- Holds a pair of 6001 bearings in the block at the motor end of a ball screw that moves a heavy weight.
- Datum: the screw's axis at the block's face. The bearings are 28 mm outside and stand 0.4 mm proud of that face.
- The block has four M4 threads at ±14, ±14 mm. Its face reaches 30 mm to each side, 21 mm up and 22 mm down to a bed plate.
- Only the outer rings may be touched. A spacer of 16.5 mm turns with the shaft; 7 mm in front of the bearings follows a nut 18 mm across flats.
- Thrust: up to 1,080 N either way.
- Indoor use, two needed a year.

All that is wanted is a stiff frame that presses on the outer rings, so I laser-cut it flat from 3 mm stainless 304 and tumble it; it needs no coating that could flake into the bearings.

The centre hole is 23 mm. That leaves a 2.5 mm wide land on the 28 mm rings and clears the turning spacer by 3.25 mm. The plate is 40 mm square with 4 mm corners, which stays inside the block's face, and has four 4.5 mm clearance holes at ±14.

At 1,080 N each screw takes 270 N. The plate is weakest across its middle, where the hole leaves two strips 8.5 wide and 3 thick. On each side of that line two screws pull with 540 N at 14 mm, and half the bearing's edge pushes back at 8.9 mm on average. That is 2,750 N mm, or some 108 MPa, about half of the 205 MPa at which 304 yields. Because the bearings stand 0.4 proud, the plate clamps them before it can reach the block, so the screws are tightened lightly.

The part in build123d (millimetres):

```python
"""Bearing retainer. z = 0 is the side that lies on the bearings, 0.4 mm in front of the block's face."""

from build123d import *

BLOCK_BORE = 22
RETAINER_T = 3
RETAINER_HOLES = 28
SIDES = (-1, 1)
CUT = Mode.SUBTRACT


def corners(dx, dy, z=0):
    return [(i * dx / 2, j * dy / 2, z) for i in SIDES for j in SIDES]


with BuildPart() as plate:
    with BuildSketch():
        RectangleRounded(RETAINER_HOLES + 12, RETAINER_HOLES + 12, 4)
        Circle(BLOCK_BORE / 2 + 0.5, mode=CUT)
        with Locations(*corners(RETAINER_HOLES, RETAINER_HOLES)):
            Circle(4.5 / 2, mode=CUT)
    extrude(amount=RETAINER_T)

result = plate.part
```
